A floor-mounted robot of about 1,200 kg is set down by crane. Two lifting points sit on opposite sides of its column, a 400 mm square steel tube with an 8 mm wall. Distances run forward from the column's centreline.
- Each point is centred about 140 mm forward.
- Vertical pull is 6 kN each; if the tackle shifts, one may carry all 12 kN.
- Takes a chain or wire-rope sling up to 34 mm thick, put on by hand without loose parts.
- A slack sling must not slip off by itself.
- In work, a moving cable chain on one side occupies the space from 157 mm forward; for lifting it is run down clear of the lifting points.
- Stays on the robot and is painted with the column.
- 200 a year.

An eye would need a shackle, which is a loose part. I use a flat hook whose slot opens downward: the sling goes in from below and pulls up against a round arch. The slot is 38 mm wide for a 34 mm sling. With an open slot and a tip 40 mm below the arch, a sling that sags further could drop out. So the tip reaches 60 mm down and is tapped for a fully threaded M10 x 70 hexagon screw across the slot, 44 mm below the top of the arch. Turned in by hand until it meets the back, the screw shuts the slot and leaves 39 mm above it for a 34 mm sling. Once it is in, the last 3 mm of its thread are flattened with a punch, so it can't come right out; backed off, it leaves 35 mm of the slot open for the sling.

The hook is laser-cut from 15 mm S235, rounded, tapped and welded edge-on to the column. The thread is plugged for painting, and the screw goes in afterwards. Standing from 133 to 148 mm, the hook clears the cable chain by 9 mm, and the screw's head clears it by 7 mm.

With all 12 kN on one hook, I count only the plate that keeps its full thickness above the rounded edges. Over the arch that is 43 mm, which sees 12,000/(43 x 15) = 19 MPa in shear. Bending is worst beside the arch, 20 mm from the pull, where 52 mm are left: 12,000 x 20/6,760 = 36 MPa. The 144 mm high back spreads the pull over the thin wall. Square edges would damage wire rope, so both edges of the slot are rounded to a 7 mm radius, round the arch and down its sides. A rope as thick as the plate still keeps only about half its strength in so tight a bend, so rope slings must be rated for at least twice the pull. The other cut edges are left square, so textile slings are not for this hook.

CAD program (CadQuery, mm):

```python
"""Lifting hook. x runs out from the column's side wall, y up from the hook's lower end, z through the plate, which stands 133 to 148 mm forward of the column's centreline."""

import cadquery as cq

HOOK_T = 15
HOOK_H = 144
HOOK_OUT = 98
HOOK_BACK = 32
HOOK_THROAT = 38
HOOK_TIP = 34  # 60 below the top of the arch
EDGE_R = 7  # on the slot, for wire rope
SCREW_D = 10
SCREW_Y = 50  # 44 below the top of the arch

mouth, crotch = HOOK_BACK + HOOK_THROAT, HOOK_TIP + 41

piece = (
    cq.Workplane("XY")
    .moveTo(mouth, crotch)
    .lineTo(mouth, HOOK_TIP)
    .lineTo(HOOK_OUT, HOOK_TIP)
    .lineTo(HOOK_OUT, HOOK_H - 34)
    .lineTo(HOOK_OUT - HOOK_THROAT, HOOK_H)
    .lineTo(0, HOOK_H)
    .lineTo(0, 0)
    .lineTo(HOOK_BACK, 0)
    .lineTo(HOOK_BACK, crotch)
    .threePointArc((HOOK_BACK + HOOK_THROAT / 2, crotch + HOOK_THROAT / 2), (mouth, crotch))
    .close()
    .extrude(HOOK_T)
    .edges("%CIRCLE")
    .fillet(EDGE_R)  # from the arch it runs on down both sides of the slot
)

# M10 thread through the tip, for the screw that shuts the slot
screw = (
    cq.Workplane("YZ", origin=(HOOK_OUT, SCREW_Y, HOOK_T / 2))
    .circle(SCREW_D / 2)
    .extrude(-(HOOK_OUT - mouth + 1))
)

result = piece.cut(screw)
```
